- Guards the glass of a small lamp beside a camera lens; each camera has one lamp on either side.
- The camera module is a slice of a ball of 37 mm radius. It swings in a close fork, so nothing may stand outside that ball.
- The lamp lies in a notch with a flat floor, 22 mm ahead of the ball's centre. The notch is 23 mm high, its corners have a radius of 3.5, and it runs from 12.5 mm beside the lens axis out to the open side.
- Glass: 13.9 mm across, flush with the floor, its centre 21 mm from the lens axis. The lamp behind it is 11 mm across.
- The floor can take M2 threads up to 3 mm deep.
- Sewage and grit, under 100 m of water.
- 240 a year.

The ball sets the outline. With a plate 2 mm thick on the floor, the front face lies 24 mm ahead of the centre, where the ball has a radius of sqrt(37² - 24²) = 28.2 mm. I cut the outer edge to 28 and it stays inside.

The other three sides follow the notch with 0.2 mm of play. A 12 mm hole clears the lamp's 11 mm and overlaps the glass by almost 1 mm all round, which holds its edge and shields it.

Two countersunk M2 screws sit 8.4 mm above and below the middle, 24 mm to the side of the lens axis, where they clear both hole and outline. The plate is symmetrical about its middle, so the same piece turned half round fits the other side. It is milled from aluminium sheet.

The part in CadQuery (millimetres):

```python
"""Lamp bezel. The origin is where the lens axis meets the plane of the notch's floor; x points up, y across to the lamp, z ahead."""

import cadquery as cq

CLEARANCE = {2: 2.4, 2.5: 2.9, 3: 3.4, 4: 4.5, 5: 5.5, 6: 6.6}  # ISO 273, medium
SUNK_HEAD = 2.24  # ISO 10642, times the thread
MODULE_D = 74
LENS_NOSE_W = 25
LAMP_Y = 21
LAMP_NOTCH_H = 23
LAMP_NOTCH_R = 3.5
BEZEL_T, BEZEL_R, BEZEL_HOLE_D, BEZEL_SCREWS = 2, 28, 12, [(-8.4, 24), (8.4, 24)]  # up, across


bezel = (
    cq.Workplane("XY")
    .center(0, (LENS_NOSE_W + MODULE_D) / 2)
    .rect(LAMP_NOTCH_H - 0.4, MODULE_D - 0.4)
    .extrude(BEZEL_T)
    .edges("|Z")
    .fillet(LAMP_NOTCH_R)
    .intersect(cq.Workplane("XY").circle(BEZEL_R).extrude(BEZEL_T))
    .faces(">Z")
    .workplane(origin=(0, 0, 0))
    .pushPoints([(0, LAMP_Y)])
    .hole(BEZEL_HOLE_D)
    .faces(">Z")
    .workplane(origin=(0, 0, 0))
    .pushPoints(BEZEL_SCREWS)
    .cskHole(CLEARANCE[2], SUNK_HEAD * 2, 90)
)

result = bezel
```
